This part ties the tops of a delivery robot's two uprights together and carries its screen. From the middle of the uprights' top faces: each is 25 × 60 mm, centred 209 mm to the side, with four M6 threads at ±7 mm across and ±23 mm fore and aft. A steel box-section neck, 50 mm wide, is joined underneath from 18 mm ahead of the middle forward, and its cables rise 33 mm ahead. A push of 100 N on the screen's edge, 143 mm up, twists the part by 14 N m about its long axis. Four posts for a top shell are fixed through it at ±140 mm, 38 mm ahead and behind. A cover's front needs M4 threads at ±95 mm, 14 mm up, facing forward, 57.7 mm ahead. A stop button's contacts, 38 mm long fore and aft, reach down to a height of 10 mm. Indoors; 3,000 are needed a year.

The threads for the cover stand upright while everything else lies flat, so I bend a channel: a 3 mm web with a 24 mm lip turned up along each long edge. The front lip lies 57.7 mm ahead and takes the M4 threads. The lips also leave the middle free for the button's contacts.

Over the uprights the web runs on alone, 64 mm wide, and is held by eight M6 screws. That is the weakest place in twist. Each side takes half, 7 N m, and the flat end has a torsion constant of 64 × 3³ / 3 = 576 mm⁴: 7,000 × 3 / 576 = 36 MPa. The whole bar twists by less than a degree, so the screen's edge moves about 2 mm.

A rounded opening of 26 × 24 mm lets the cables rise from the neck. S235 laser cuts, bends and welds well, so the neck is welded on before both are powder coated together.

CAD program (CadQuery, mm):

```python
"""Crossbar. x is across the robot, -y ahead; the origin is on the floor under its base, so the middle of the uprights' top faces is at (0, 30, 1068)."""

import cadquery as cq

SIDES = (1, -1)  # the robot's left, its right
AXLE_Y = 30  # the uprights are centred on this line
ARCH_BOSSES = [(s * 140, AXLE_Y + k * 38) for s in SIDES for k in SIDES]
FACE_SCREW_X = 95
FACE_SCREW_Z = 1082
UPRIGHT_IN = 196.5
UPRIGHT_T = 25
UPRIGHT_W = 60
UPRIGHT_TOP = 1068
UPRIGHT_OUT, UPRIGHT_X = UPRIGHT_IN + UPRIGHT_T, UPRIGHT_IN + UPRIGHT_T / 2
UPRIGHT_PORTS = [(s * 7, k * 23) for s in SIDES for k in SIDES]
CROSSBAR_T, CROSSBAR_HALF, CROSSBAR_LIP, CROSSBAR_LIP_X = 3, 57.7, 24, 175

UPRIGHT_SCREWS = [(s * UPRIGHT_X + x, AXLE_Y + y) for s in SIDES for x, y in UPRIGHT_PORTS]

NECK_WAY_Y = -3

front, end, bend = AXLE_Y - CROSSBAR_HALF, UPRIGHT_OUT + 0.5, 2 * CROSSBAR_T


def block(y, z, length, width, height):
    """A block centred on x = 0 and y, standing on z."""
    return cq.Workplane("XY", origin=(0, y, z)).box(length, width, height, centered=(True, True, False))


# the sheet with its front and rear lips bent up
channel = block(AXLE_Y, UPRIGHT_TOP, 2 * CROSSBAR_LIP_X, 2 * CROSSBAR_HALF, CROSSBAR_LIP).edges("|X and <Z").fillet(bend)
hollow = (
    block(AXLE_Y, UPRIGHT_TOP + CROSSBAR_T, 2 * CROSSBAR_LIP_X, 2 * (CROSSBAR_HALF - CROSSBAR_T), CROSSBAR_LIP - CROSSBAR_T)
    .edges("|X and <Z")
    .fillet(bend - CROSSBAR_T)
)

# the flat ends that lie on the uprights, and the way through for the neck
plate = block(AXLE_Y, UPRIGHT_TOP, 2 * end, UPRIGHT_W + 4, CROSSBAR_T).edges("|Z").fillet(3)
neck_way = block(NECK_WAY_Y, UPRIGHT_TOP, 26, 24, CROSSBAR_T).edges("|Z").fillet(8)

underside = cq.Workplane("XY", origin=(0, 0, UPRIGHT_TOP))
upright_holes = underside.pushPoints(UPRIGHT_SCREWS).circle(6.6 / 2).extrude(CROSSBAR_T)
arch_holes = underside.pushPoints(ARCH_BOSSES).circle(4.5 / 2).extrude(CROSSBAR_T)
face_holes = (
    cq.Workplane("XZ", origin=(0, front, 0))
    .pushPoints([(s * FACE_SCREW_X, FACE_SCREW_Z) for s in SIDES])
    .circle(4 / 2)
    .extrude(-CROSSBAR_T)
)

result = (
    channel.cut(hollow)
    .union(plate)
    .cut(upright_holes)
    .cut(arch_holes)
    .cut(face_holes)
    .cut(neck_way)
)
```
